Each control surface of our aircraft turns on a fixed 4 mm stainless rod, with a bearing at each end. Design that bearing.

It sits in the surface's end rib, which is 6 mm thick with a 7.3 mm bore, flush with the surface's end. Beyond that end is a 2 mm gap to the fixed rib that holds the rod. The surface swings 25° each way, all flight long, and must stay located along the rod. In the sun it grows 1.2 mm longer than its bay and must still turn freely.

The worst load on one bearing is about 70 N, across the rod. There is fog and salt dust, and nobody will oil it. 320 a year.

A slow swing under 70 N suits a plain bush. I turn it from phosphor bronze, which runs on stainless steel without oil and stands salt. Turning, drilling and parting off take one chucking.

The bore is 4.1 mm, so the rod has 0.1 mm of play. Over the full 10 mm length the pressure is 70 / (4 x 10) = 1.8 MPa, which is light for bronze.

The shank is 7 mm across and leaves a bond line in the rib's bore. It is 9 mm long, 3 mm more than the rib, which adds bearing length. A 0.4 mm chamfer helps it in.

The flange, 11 mm across, locates the surface. Its thickness is set by the sun: at 1 mm, the two ends leave 2 mm of play together. After 1.2 mm of growth 0.8 mm remains. A 1.5 mm flange would leave only 1 mm, and the surface would jam.

CAD program (OpenSCAD, mm):

```openscad
// Hinge bush.

$fn = 96;

HINGE_ROD = 4;
BUSH_D = 7;
BUSH_LENGTH = 10;
BUSH_FLANGE = 11;
BUSH_LIP = 1;
CHAMFER = 0.4;

module bush() {
    bore = HINGE_ROD / 2 + 0.05;
    bottom = -(BUSH_LENGTH - 1);

    rotate_extrude()
        polygon([
            [bore, bottom],
            [BUSH_D / 2 - CHAMFER, bottom],
            [BUSH_D / 2, bottom + CHAMFER],
            [BUSH_D / 2, 0],
            [BUSH_FLANGE / 2, 0],
            [BUSH_FLANGE / 2, BUSH_LIP],
            [bore, BUSH_LIP]
        ]);
}

bush();
```
